In a self-inking stamp the die must turn over on its way from pad to paper. This plate, one on each side, steers it.

Positions are from the plate's middle, and depths from the outer face of the wall that holds it.

- A 4 mm axle runs straight down from +22 to -22, and 0.5 mm beyond at each end. There it may strike with 50 N.
- A 2.5 mm pin turns with the die, 7 mm from the axle. At rest it stands 20 degrees in front of straight below, and it moves forward first. Its end is 1.4 mm deep.
- The die turns 180 degrees, but stays level for the first and last 4 mm.
- The other side's pin stands 20 degrees behind. The same part must serve there.
- Wall: 2.0 thick, opening 18.7 x 52.1. At top and bottom is a recess 10.1 wide, 0.8 high and 1.0 deep.
- The leg runs 0.2 mm outside the wall; the die's hub ends 3.8 mm deep.
- It fits from outside, without tools.
- 200,000 a year.

Pin and axle slide here on every print, so I mould the plate in acetal. It is 3.5 mm thick, within the 4 mm between leg and hub.

The axle's slot goes right through, 4.2 mm wide and 49 mm long. The pin's track is blind: 2.7 mm wide and 2.4 mm deep. Its 1.1 mm floor holds the island between track and slot, whose points are chamfered.

The track is straight for 4 mm, brings the die up to speed over 6 mm, then turns it 6 degrees per millimetre. The second half mirrors the first, so the plate works upside down on the other side. Where this pin crosses the slot and loses its flanks, the other one steers.

At the slot's end the axle presses with 50 / (4 x 3.5) = 3.6 MPa. Two lugs seat in the wall's recesses, and 0.45 mm barbs snap behind the wall. The back is cored clear of the track.

CAD program (FreeCAD, mm):

```python
"""Cam plate. Drawn as the right one, with y (toward the rear) and z from its middle; the left one is the same, upside down.
x runs outward from the stamp's middle, and the outer face of the wall is at x = 38.2."""

import FreeCAD as App
import Part
from FreeCAD import Vector
from math import cos, degrees, radians, sin, sqrt, tan

DRAFT = 0.6
SNUG = 0.1
STROKE, FACE_Z = 44, 9.5  # the die face stands FACE_Z from the axle
MID_Z = STROKE / 2 + FACE_Z
OVERTRAVEL = 0.5  # the slots end so far past pad and paper, so that these take the force
ROOM_X = 36.5
PLATE_X, PLATE_Y, PLATE_H, PLATE_WALL, PLATE_FIT, TRACK_X, TRACK_PLAY = (34.6, 38.1), 9.3, 26, 1.5, 0.05, 37, 0.1
STOP_X, STOP_Y, STOP_H, PLATE_BARB, PLATE_BARB_H = 37.2, 5, 0.8, 0.45, 3  # a plate seats on two lugs and snaps behind its wall
AXLE_D = 4
PIN_D = 2.5
CAM_R, PIN_ANGLE = 7, 20  # one pin stands before the plumb line, the other behind it
ROLL, EASE = 9.5, 6  # the stroke for each radian that the die turns, and the stroke in which it gathers that speed
PIN_Y, PIN_Z = -CAM_R * sin(radians(PIN_ANGLE)), -CAM_R * cos(radians(PIN_ANGLE))


def lean(depth):
    return depth * tan(radians(DRAFT))


def along_x(edge):
    return isinstance(edge.Curve, Part.Line) and abs(edge.Curve.Direction.x) > 0.9999


def rounded_box(length, width, height, corner):
    box = Part.makeBox(length, width, height, corner)
    return box.makeFillet(1, [edge for edge in box.Edges if along_x(edge)])


def plate_blank():
    blank = rounded_box(PLATE_X[1] - PLATE_X[0], 2 * PLATE_Y, 2 * PLATE_H, Vector(PLATE_X[0], -PLATE_Y, -PLATE_H))
    lugs = Part.makeBox(
        PLATE_X[1] - STOP_X, 2 * STOP_Y, 2 * (PLATE_H + STOP_H), Vector(STOP_X, -STOP_Y, -PLATE_H - STOP_H)
    )
    return blank.fuse(lugs).removeSplitter()


def axle_slot(length, width):
    r, h = width / 2, (length - width) / 2
    x = PLATE_X[0]
    a, b, c, d = Vector(x, -r, -h), Vector(x, r, -h), Vector(x, r, h), Vector(x, -r, h)
    outline = Part.Wire([
        Part.Arc(a, Vector(x, 0, -h - r), b).toShape(),
        Part.LineSegment(b, c).toShape(),
        Part.Arc(c, Vector(x, 0, h + r), d).toShape(),
        Part.LineSegment(d, a).toShape(),
    ])
    return Part.Face(outline).extrude(Vector(PLATE_X[1] - PLATE_X[0], 0, 0))


def depth(turn):
    """How far the axle is down when the die has turned so far: it gathers speed evenly, then turns at a steady rate. The second half mirrors the first."""
    eased = degrees(EASE / 2 / ROLL)
    if turn > 90:
        return STROKE - depth(180 - turn)
    if turn >= eased:
        return STROKE / 2 - ROLL * radians(90 - turn)
    return depth(eased) - EASE * (1 - sqrt(turn / eased))


def cam_track():
    """The path of the front pin, from the middle of the plate. It falls all the way, so it has no pocket and no branch.
    Where one pin crosses the axle's slot or passes its widest point, the other one steers."""
    def at(y, z):
        return Vector(PLATE_X[0], y, z)

    def pin(turn):
        return at(-CAM_R * sin(radians(PIN_ANGLE + turn)), STROKE / 2 - depth(turn) - CAM_R * cos(radians(PIN_ANGLE + turn)))

    top = STROKE / 2 + PIN_Z + 2 * OVERTRAVEL
    path = [
        Part.LineSegment(at(0, top + AXLE_D), at(PIN_Y, top)).toShape(),
        Part.LineSegment(at(PIN_Y, top), pin(0)).toShape(),
    ]
    for start, middle, end in ((0, 4, 16), (16, 28, 40), (40, 50, 60), (60, 70, 80), (80, 90, 100), (100, 115, 130), (130, 147, 164), (164, 176, 180)):
        path.append(Part.Arc(pin(start), pin(middle), pin(end)).toShape())
    path.append(Part.LineSegment(pin(180), at(-PIN_Y, -top)).toShape())
    path.append(Part.LineSegment(at(-PIN_Y, -top), at(0, -top - AXLE_D)).toShape())
    outline = Part.Wire(path).makeOffset2D(PIN_D / 2 + TRACK_PLAY)
    return Part.Face(outline).extrude(Vector(TRACK_X - PLATE_X[0], 0, 0))


def plate_coring():  # in the back, clear of the track
    end = PLATE_H - PLATE_WALL
    floor = PLATE_X[0] + PLATE_WALL
    width = PLATE_Y - PLATE_WALL - STOP_Y
    pockets = []
    for s, bottom, top in ((1, -end, end), (-1, -end, -4), (-1, 12, end)):
        y = s * (STOP_Y + width / 2) - width / 2
        pockets.append(rounded_box(PLATE_X[1] - floor, width, top - bottom, Vector(floor, y, bottom)))
    return pockets


slot_w, catch = AXLE_D + 2 * TRACK_PLAY, ROOM_X - lean(MID_Z) - SNUG
slot = axle_slot(STROKE + AXLE_D + 2 * OVERTRAVEL, slot_w)
plate = plate_blank().cut(slot).cut(cam_track()).removeSplitter()
points = [
    edge
    for edge in plate.Edges
    if along_x(edge) and abs(edge.CenterOfMass.y + slot_w / 2) < PLATE_FIT and -2 <= edge.CenterOfMass.z <= 10
]
plate = plate.makeChamfer(0.4, points)  # the points of the island between track and slot
for pocket in plate_coring():
    plate = plate.cut(pocket)
for s in (-1, 1):
    barb = [(PLATE_X[0], PLATE_Y), (catch - 0.3, PLATE_Y + PLATE_BARB), (catch, PLATE_Y + PLATE_BARB), (catch, PLATE_Y)]
    outline = Part.makePolygon([Vector(x, s * y, -PLATE_BARB_H) for x, y in barb + barb[:1]])
    plate = plate.fuse(Part.Face(outline).extrude(Vector(0, 0, 2 * PLATE_BARB_H)))

result = plate.removeSplitter()
Part.show(result)
```
